Design the pinion that links two levels of a servo's gear train: it turns on a fixed 1.5 mm hardened pin, takes its torque from a wheel with a round 3.6 mm bore, and passes 0.14 N·m at stall to the next wheel. With the lower thrust face as zero, the wheel it carries occupies 5.7 to 6.9 mm, the upper thrust face is at 7.0 mm, and the driven wheel spans 3.4 to 5.4 mm at 6.75 mm centres, with 34 teeth of module 0.3, 20° and −0.4 shift. Another gear, 14.5 mm across, turns 9.62 mm away beside the lowest 3.1 mm; grease is present, and 50,000 pinions are needed each year.

At stall the teeth carry 0.14 / 0.00165 = 85 N on only 2.0 mm of face. That asks for hard flanks, so the pinion is hobbed from 16MnCr5 and case-hardened.

The centres give 2 x 6.75 / 0.3 − 34 = 11 teeth. A shift of +0.4 avoids undercut and matches the wheel. The tip diameter is 4.1 mm, which passes the large neighbouring gear with 9.62 − 7.25 − 2.05 = 0.32 mm to spare.

The teeth run the full 6.9 mm, so the hob has a free way through. Over the top 1.2 mm the blank is turned to 3.625 mm; the shortened teeth there press into the 3.6 mm bore, and the full teeth below make the wheel's shoulder. The 1.53 mm bore runs on the pin along the whole length, which resists tilting between the two meshes. It leaves 0.63 mm of steel under the roots.

The part in FreeCAD (millimetres):

```python
"""Third pinion."""

import FreeCAD as App
import Part
from FreeCAD import Vector
from math import acos, cos, degrees, pi, radians, sin, tan


class Gear:
    def __init__(self, module, teeth, shift, tip_d):
        self.module, self.teeth, self.shift, self.tip_d = module, teeth, shift, tip_d


motor_shaft_d = 1.5
pinions = {
    0: Gear(0.3, 9, 0.45, 3.5),  # on the motor
    1: Gear(0.3, 17, 0.3, 5.85),
    2: Gear(0.3, 10, 0.45, 3.8),
    3: Gear(0.3, 11, 0.4, 4.1),
    4: Gear(0.4, 12, 0.35, 5.85),
}
pressure_angle, backlash = 20, 0.015  # the backlash comes off every tooth
pinion_z = {0: (22.75, 25.45), 1: (23.9, 26.5), 2: (23.6, 26.4), 3: (18.2, 25.1), 4: (17.6, 25.45)}
wheel_z = {1: (23.9, 24.8), 2: (25.4, 26.4), 3: (23.9, 25.1), 4: (21.6, 23.6), 5: (17.6, 21.3)}
wheel_bore = {1: 5.0, 2: 3.2, 3: 3.6, 4: 5.0}  # the pinion's teeth, cut down, are pressed into it
spigot_press = 0.025  # this fit alone carries the gear's torque
shaft_press = 0.02
hub_d, gear_chamfer = 2.7, 0.1
gear_bore_d = 1.53


def polar(length, angle):
    return Vector(length * cos(radians(angle)), length * sin(radians(angle)), 0)


def root_d(gear):
    return gear.module * (gear.teeth - 2.5 + 2 * gear.shift)


def toothed(gear):
    """The outline of an involute gear, with one tooth on +X. The hob's root fillets are left out"""
    pressure = radians(pressure_angle)
    pitch_r, tip_r, root_r = gear.module * gear.teeth / 2, gear.tip_d / 2, root_d(gear) / 2
    base_r = pitch_r * cos(pressure)
    mid_r = (base_r + tip_r) / 2
    thick = gear.module * (pi / 2 + 2 * gear.shift * tan(pressure)) - backlash

    def flank(r, side, tooth):
        roll = acos(min(base_r / r, 1))
        half = thick / (2 * pitch_r) + tan(pressure) - pressure - tan(roll) + roll
        return polar(r, tooth * 360 / gear.teeth + side * degrees(half))

    outline = []
    for k in range(gear.teeth):
        outline += [
            Part.LineSegment(flank(root_r, -1, k), flank(base_r, -1, k)),
            Part.Arc(flank(base_r, -1, k), flank(mid_r, -1, k), flank(tip_r, -1, k)),
            Part.Arc(flank(tip_r, -1, k), polar(tip_r, k * 360 / gear.teeth), flank(tip_r, 1, k)),
            Part.Arc(flank(tip_r, 1, k), flank(mid_r, 1, k), flank(base_r, 1, k)),
            Part.LineSegment(flank(base_r, 1, k), flank(root_r, 1, k)),
            Part.Arc(flank(root_r, 1, k), polar(root_r, (k + 0.5) * 360 / gear.teeth), flank(root_r, -1, k + 1)),
        ]
    return Part.Face(Part.Wire([curve.toShape() for curve in outline]))


def pinion_profile(n):
    """Radius and height round the outside of a pinion's blank, from its lower face up."""
    tip, c, length = pinions[n].tip_d / 2, gear_chamfer, pinion_z[n][1] - pinion_z[n][0]
    if n == 0:
        return [(tip, 0), (tip, length - c), (tip - c, length)]
    seat = (wheel_bore[n] + spigot_press) / 2
    low, high = (z - pinion_z[n][0] for z in wheel_z[n])
    if n == 1:
        return [(seat - c, 0), (seat, c), (seat, high), (tip, high), (tip, length)]
    hub = [(hub_d / 2, high), (hub_d / 2, length - 2 * c), (hub_d / 2 - 2 * c, length)] if length > high else []
    return [(tip, 0), (tip, low), (seat, low), (seat, high - c), (seat - c, high), *hub]


def pinion_bore(n):
    return gear_bore_d if n else motor_shaft_d - shaft_press


n = 3

profile, bore, c = pinion_profile(n), pinion_bore(n) / 2, gear_chamfer
length = profile[-1][1]
profile += [(bore + c, length), (bore, length - c), (bore, c), (bore + c, 0)]
points = [Vector(r, 0, z) for r, z in profile]
blank = Part.Face(Part.makePolygon(points + points[:1])).revolve(Vector(0, 0, 0), Vector(0, 0, 1), 360)
# the blank's seam goes into a gap between two teeth
blank = blank.rotated(Vector(0, 0, 0), Vector(0, 0, 1), 180 / pinions[n].teeth)
pinion = blank.common(toothed(pinions[n]).extrude(Vector(0, 0, length)))

result = pinion.removeSplitter()
Part.show(result)
```
